The back of our delivery robot's body needs a cover that service staff can take off from outside, to reach the cabins and wiring. It also carries the stop button, which people will hit with 100 N or so.

Heights are from the floor, the rest from the body's axis. Two uprights, 161 mm either side, have rear faces 150 mm back, with M4 nuts at 440, 640 and 860. Side shells end 178.4 mm out. A ring below ends at 377.4, and the cap above starts at 966.4. The surface must continue theirs: 235, 225, 216, 211 and 213 mm back at heights 450, 530, 610, 694 and 900 on the centre line.

The button fits a 22 mm panel hole at height 942, on the centre line; its collar is 30 mm across. A roof plate's edge, 120 mm wide, reaches 208.8 mm back at 921 to 924. A speaker faces rearward 80 mm to the left as seen from the front (to the right from behind), at 924 to 954. Cleaned with wet cloths. 2,000 a year.

A large curved cover at this volume is a moulding: 3 mm white ABS, 355 mm wide, from 378 mm up to 965.6 mm. That leaves gaps of about 0.8 mm to the side shells and the cap.

The uprights lie well inside the surface, so the six screws sit in wells that reach in to them. Each well has a 3 mm floor with a 4.5 mm hole, and is 10 mm wide at the bottom, enough for an M4 head of 7 mm. The wells open rearward with draft, so they release from the mould and a long driver reaches the screws.

The button needs a flat seat on a curved wall. A 34 mm disc, 4.2 mm thick, gives its 30 mm collar full support round a 22.3 mm hole. Just below, the wall lies close to the roof's edge, which backs it when the button is hit.

Four slots, 56 × 3 mm, let the speaker's sound out.

The part in CadQuery (millimetres):

```python
"""Rear shell. The service cover"""

import math
import cadquery as cq

SIDES = (-1, 1)
WALL = 3
SEAM = 0.8
DRAFT = math.tan(math.radians(1))
CLEAR = {3: 3.4, 4: 4.5, 5: 5.5, 6: 6.6, 8: 9}
STOP_BUTTON_Z = 942
STOP_SEAT_Y = 213
STOP_SEAT_T = 4.2
BODY = [(338, 252, 249, 1.9), (378, 244, 244, 2.0), (450, 229, 235, 2.35), (530, 213, 225, 3.0), (610, 198, 216, 4.0),
        (694, 194, 211, 5.0), (800, 201, 212, 5.2), (900, 207, 213, 5.2), (978, 206, 211.5, 5.2), (1010, 204.5, 210.5, 5.2)]
BODY_Z = BODY[1][0]
REAR_SEAM_X = 178
CAP_EDGE = [(-260, 938), (-150, 938), (-20, 966), (260, 966)]  # lower edge of the cap, front to rear
SHEET = 3


def both(*points):
    """Each point on the left, then on the right."""
    return [(s * p[0], *p[1:]) for s in SIDES for p in points]


ROOF_Z = 921
ROOF_TOP = ROOF_Z + SHEET
PROFILE = 20
UPRIGHT_X = 161
UPRIGHT_YS = (-90, 140)
FRAME_BACK = UPRIGHT_YS[1] + PROFILE / 2
REAR_SCREW_ZS = (440, 640, 860)
SPEAKER_AT = (-80, 172)


def across(y):
    """The plane at y, drawn in (x, z); it faces the front."""
    return cq.Workplane("XZ", origin=(0, y, 0))


def taper(at, way, d, length, slope):
    """A drafted pin or hole: d across where it starts."""
    return cq.Solid.makeCone(d / 2, d / 2 + slope * length, length, cq.Vector(*at), cq.Vector(*way))


def ring(z, a, b, n, inset=0.0):
    """A level section of the body, a superellipse, set in by a wall."""
    points = []
    for k in range(48):
        c, s = -math.sin(k * math.pi / 24), math.cos(k * math.pi / 24)
        r = (abs(c) ** n + abs(s) ** n) ** (-1 / n)
        normal = cq.Vector(
            math.copysign(abs(c) ** (n - 1), c) / a, math.copysign(abs(s) ** (n - 1), s) / b, 0
        ).normalized()
        points.append(cq.Vector(a * r * c, b * r * s, z) - normal * inset)
    return cq.Wire.assembleEdges([cq.Edge.makeSpline(points, periodic=True, parameters=list(range(49)))])


def skin(inset=0.0):
    return cq.Solid.makeLoft([ring(*row, inset) for row in BODY])


def under_cap(lift):
    """All that lies below the cap's edge at the sides and the rear."""
    edge = [(y, z + lift) for y, z in CAP_EDGE]
    return (
        cq.Workplane("YZ")
        .polyline([(edge[0][0], BODY_Z), *edge, (edge[-1][0], BODY_Z)])
        .close()
        .extrude(280, both=True)
    )


def rear_well(x, z, inset=0.0):
    return taper((x, FRAME_BACK + inset * WALL / 2, z), (0, 1, 0), 14 - 2 * inset, 70, DRAFT)


part = (
    cq.Workplane("ZX", origin=(0, 0, 670))
    .rect(620, 2 * REAR_SEAM_X - SEAM)
    .extrude(300)
    .intersect(skin())
    .cut(skin(WALL))
    .intersect(under_cap(-SEAM / 2))
)

screws = both(*[(UPRIGHT_X, z) for z in REAR_SCREW_ZS])
well_limit = skin(2)
for x, z in screws:
    part = part.union(cq.Workplane(obj=rear_well(x, z)).intersect(well_limit))
    part = part.cut(rear_well(x, z, 2))
part = part.cut(across(FRAME_BACK).pushPoints(screws).circle(CLEAR[4] / 2).extrude(-WALL))

part = part.union(across(STOP_SEAT_Y).center(0, STOP_BUTTON_Z).circle(34 / 2).extrude(STOP_SEAT_T))
part = part.cut(across(STOP_SEAT_Y + 1).center(0, STOP_BUTTON_Z).circle(22.3 / 2).extrude(7))  # IEC 60947-5-1, 22 mm
part = part.cut(
    across(190)
    .pushPoints([(SPEAKER_AT[0], ROOF_TOP + 5 + 7 * k) for k in range(4)])
    .slot2D(56, 3)
    .extrude(-30)
)

result = part
```
